The thumb of a prosthetic hand swings about an upright shaft, driven by a second upright shaft beside it. One bracket on the frame plate shall carry both.

Datum: y from the plate's palm-side face, z up from the wrist, x toward the little finger. The plate is 3.5 mm thick and can be reached from behind.
- Swing shaft: x = -13, y = 11.7. It runs in two flanged ball bearings, 9 mm outside and 4 mm wide with a 1 mm flange. The thumb's carrier and a slotted wheel fill z = 31.5 to 51.9 between them; the carrier's hub has 5.5 mm radius.
- Driver shaft: x = 3.9, y = 13.6. It runs in two flanged bronze bushes, 6 mm outside and 3.75 mm long. Its driver turns below z = 50 and its pinion above z = 67, so it can only be held between these.

With 31 N at the thumb's tip, the upper swing bearing takes about 130 N and the lower one 100 N the other way. 150 a year.

The two shafts must stay 17 mm apart and parallel for the slotted wheel to work, so one solid piece holds all four bearings. It is milled from aluminium 7075 and anodised.

Two lugs stand out from the plate, the lower ending at z = 31.4 and the upper starting at 52, just clear of carrier and wheel. At the swing bearings each is 3 mm thick, which is the bearing's width without its flange. The bearings are pressed in from outside, so their flanges take the thumb's thrust.

The driver shaft is held by the upper lug alone. There the lug is 7.5 mm high and takes one bush from each end, with the flanges outside.

A post 8.2 mm wide and 4 mm thick joins the lugs along the plate, on the side away from the driver. It leaves more than 2 mm to the carrier's hub. Three M2.5 screws come through the plate from behind, two into the lower lug's foot and one into the upper lug.

The part in CadQuery (millimetres):

```python
"""Thumb bracket. The plate's palm-side face lies at y = 2.97 here (PLATE_FRONT), so every y is 2.97 more than in the brief; x and z are the same."""

import math
import cadquery as cq

KNUCKLE_Y, FAN = 4, 5
RING_FAN = 3
SWING_X, SWING_Y = -13, 14.7
BEARINGS = {  # type, bore, outside, width, the flange's diameter and width
    "Flanged bearing": ("F684ZZ", 4, 9, 4, 10.3, 1)}
SEAT_D = BEARINGS["Flanged bearing"][2] - 0.01  # N7
FLANGE_BUSH = (6, 3.75, 8, 1)
BOSS_R = 6.2
LEAD_IN = 0.3
WORM_MODULE = 0.6
WORM_D = 7
WHEEL_TEETH = {"thumb": 32, "index": 32, "fingers": 24}  # the fingers have a spur stage after theirs
WORM_ANGLE = math.degrees(math.asin(WORM_MODULE / WORM_D))
WORM_LEAD = math.pi * WORM_MODULE / math.cos(math.radians(WORM_ANGLE))
WORM_OFFSET = {drive: (WORM_D + teeth * WORM_LEAD / math.pi) / 2 for drive, teeth in WHEEL_TEETH.items()}
CASE_HALF = 6.2
CASE_FACE = {drive: CASE_HALF - offset for drive, offset in WORM_OFFSET.items()}  # Y of the face that lies on the plate, from the wheel's axis
SCREW_MODULE = 0.5
SCREW_TEETH = (22, 9)
SCREW_GEAR_HELIX = 38
GENEVA_CENTRES = 17
DRIVER_LUG_R = 4.2
LOWER_LUG, UPPER_LUG, LUG_T, DRIVER_LUG_X, POST_X = (25, 31.4), (52, 59.5), 3, -4, -11  # at the swing bearings each lug is thinner
BRACKET_FOOT, BRACKET_SCREWS = (SWING_X - BOSS_R, 3.5, 6), [(-16.2, 28), (0.5, 28), (-0.8, 55.8)]
PLATE_T = 3.5
PLATE_BACK = KNUCKLE_Y + CASE_FACE["fingers"]
PLATE_FRONT = PLATE_BACK + PLATE_T


def cos(degrees):
    return math.cos(math.radians(degrees))


def sin(degrees):
    return math.sin(math.radians(degrees))


def polar(r, degrees, centre=(0, 0)):
    return centre[0] + r * cos(degrees), centre[1] + r * sin(degrees)


CRANK_Y = CASE_FACE["fingers"] - CASE_FACE["index"]  # both cases lie on the back of the plate
INDEX_FAN = RING_FAN - 2 * FAN
SCREW_HELIX = (SCREW_GEAR_HELIX, 90 + INDEX_FAN - SCREW_GEAR_HELIX)  # the pinion has the larger share, which makes it thicker
SCREW_R = [SCREW_MODULE * teeth / 2 / cos(helix) for teeth, helix in zip(SCREW_TEETH, SCREW_HELIX)]
DRIVER_Y = KNUCKLE_Y + CRANK_Y + sum(SCREW_R)
GENEVA_LINE = math.degrees(math.asin((DRIVER_Y - SWING_Y) / GENEVA_CENTRES))
DRIVER_X = SWING_X + GENEVA_CENTRES * cos(GENEVA_LINE)


def slab(x0, x1, y0, y1, z0, z1):
    return cq.Workplane("XY", origin=(x0, y0, z0)).box(x1 - x0, y1 - y0, z1 - z0, centered=False)


PITCHES = {2: 0.4, 2.5: 0.45, 3: 0.5}


def tapped(at, d, depth):
    """A tapped hole: the thread, and the drill's hole two pitches beyond it, which breaks out of the lower lug's 6 mm foot."""
    core, end = d - PITCHES[d], depth + 2 * PITCHES[d]
    return (
        cq.Workplane("XY", origin=at)
        .polyline([(0, 0), (d / 2, 0), (d / 2, depth), (core / 2, depth), (core / 2, end), (0, end + 0.3 * core)])
        .close()
        .revolve(360, (0, 0), (0, 1))
    )


def seats(x, y, z0, z1, d):
    """A bore through two cheeks, with a lead-in at each end for the bearing that is pressed in from there."""
    sink = round(d + 2 * LEAD_IN, 1)
    lead, length = (sink - d) / 2, z1 - z0
    return (
        cq.Workplane("XZ", origin=(x, y, z0))
        .polyline([(0, 0), (sink / 2, 0), (d / 2, lead), (d / 2, length - lead), (sink / 2, length), (0, length)])
        .close()
        .revolve(360, (0, 0), (0, 1))
    )


def link(a, ra, b, rb, z0, z1):
    """Two circles and the tangents between them."""
    heading, spread = math.degrees(math.atan2(b[1] - a[1], b[0] - a[0])), math.degrees(math.acos((ra - rb) / math.dist(a, b)))
    left, right = heading + spread, heading - spread
    return (
        cq.Workplane("XY", origin=(0, 0, z0))
        .moveTo(*polar(ra, left, a))
        .threePointArc(polar(ra, heading + 180, a), polar(ra, right, a))
        .lineTo(*polar(rb, right, b))
        .threePointArc(polar(rb, heading, b), polar(rb, left, b))
        .close()
        .extrude(z1 - z0)
    )


SWING_SEATS = (LOWER_LUG[1] - LUG_T, UPPER_LUG[0] + LUG_T)

left, right, deep = BRACKET_FOOT
corner = (SWING_X + BOSS_R, PLATE_FRONT + deep)
lower = (
    cq.Workplane("XY", origin=(0, 0, LOWER_LUG[0]))
    .moveTo(left, PLATE_FRONT)
    .lineTo(right, PLATE_FRONT)
    .lineTo(right, PLATE_FRONT + deep)
    .lineTo(*corner)
    .lineTo(SWING_X + BOSS_R, SWING_Y)
    .threePointArc((SWING_X, SWING_Y + BOSS_R), (left, SWING_Y))
    .close()
    .extrude(LOWER_LUG[1] - LOWER_LUG[0])
    .edges("|Z")
    .edges(cq.selectors.NearestToPointSelector((*corner, sum(LOWER_LUG) / 2)))
    .fillet(3.2)
    .cut(slab(left, right, PLATE_FRONT + deep, 30, LOWER_LUG[0], SWING_SEATS[0]))
)

upper = (
    link((SWING_X, SWING_Y), BOSS_R, (DRIVER_X, DRIVER_Y), DRIVER_LUG_R, *UPPER_LUG)
    .union(slab(left, right, PLATE_FRONT, SWING_Y, *UPPER_LUG))
    .cut(slab(left, DRIVER_LUG_X, PLATE_FRONT, 30, SWING_SEATS[1], UPPER_LUG[1]))
)

# the post between the lugs
post_r = 3.2
bottom, top = LOWER_LUG[1], UPPER_LUG[0]
post = (
    cq.Workplane("XZ", origin=(0, PLATE_FRONT, 0))
    .moveTo(left, bottom)
    .lineTo(POST_X + post_r, bottom)
    .threePointArc(polar(post_r, 225, (POST_X + post_r, bottom + post_r)), (POST_X, bottom + post_r))
    .lineTo(POST_X, top - post_r)
    .threePointArc(polar(post_r, 135, (POST_X + post_r, top - post_r)), (POST_X + post_r, top))
    .lineTo(left, top)
    .close()
    .extrude(-4)
)

bracket = (
    lower.union(post)
    .union(upper)
    .cut(seats(SWING_X, SWING_Y, *SWING_SEATS, SEAT_D))
    .cut(seats(DRIVER_X, DRIVER_Y, *UPPER_LUG, FLANGE_BUSH[0]))
)
for x, z in BRACKET_SCREWS:
    bracket = bracket.cut(tapped((x, PLATE_FRONT, z), 2.5, 5.4))

result = bracket
```
